- One of three blades that swing freely under a robot mower's disc and cut the grass.
- Datum: the pivot, 85 mm from the disc's axis. It is a screw shoulder 6 mm across and 1.3 mm high, between the disc and a 9 mm head.
- The blade's outer corners should sweep a circle 220 mm across.
- The disc's rim ends 8 mm outside the pivot. Raised lips in the blade's plane start 30.8 mm from the pivot, and the blade must be able to turn right round inside them.
- 2,800 rpm, one way. It has to give way to stones and swing out again.
- Wet grass, sand; replaced by the owner, so it must be cheap.
- 150,000 a year, before spares.

A blade that the owner throws away should be one flat stamping. I blank it with its hole from 0.8 mm stainless 420, which hardens to hold an edge and resists wet grass, then grind the edges.

It is 36 x 18 mm and reaches 24.6 mm beyond the pivot, which puts the corners on a radius of 110 mm. They are 26.2 mm from the pivot, so the blade turns past the lips with over 4 mm free. The tail narrows to 8 mm.

Both long edges are bevelled at 20°. The disc turns one way, so only one edge works; turned over, the blade offers the fresh one.

The hole of 6.3 mm and the 0.5 mm left under the screw's head let it swing with some dirt in the joint. At about 3.2 g, with its centre of mass 93 mm out, it pulls with 0.0032 x 0.093 x 293² = 26 N. Beside the hole that is under 4 MPa, so thickness is set by blows and not by speed.

The part in CadQuery (millimetres):

```python
"""Blade."""

import math
import cadquery as cq

SIDES = (1, -1)
BLADE = (36, 18, 0.8)
BLADE_TIP = 24.6
BLADE_HOLE = 6.3
BLADE_BEVEL = 20


def tan(degrees):
    return math.tan(math.radians(degrees))


BLADE_PLAN = [(BLADE_TIP, -BLADE[1] / 2), (BLADE_TIP, BLADE[1] / 2), (-4, BLADE[1] / 2), (BLADE_TIP - BLADE[0], 4), (BLADE_TIP - BLADE[0], -4), (-4, -BLADE[1] / 2)]

length, width, thick = BLADE
blade = (
    cq.Workplane("XY")
    .polyline(BLADE_PLAN)
    .close()
    .extrude(thick)
    .edges("|Z and (not <X)")
    .fillet(0.5)
    .edges("|Z and <X")
    .fillet(1)
    .faces(">Z")
    .workplane(origin=(0, 0, 0))
    .hole(BLADE_HOLE)
)
for s in SIDES:
    bevel = (
        cq.Workplane("YZ")
        .polyline([(s * width / 2, 0), (s * width / 2, 2), (s * (width / 2 - 2 / tan(BLADE_BEVEL)), 2)])
        .close()
        .extrude(length, both=True)
    )
    blade = blade.cut(bevel)

result = blade
```
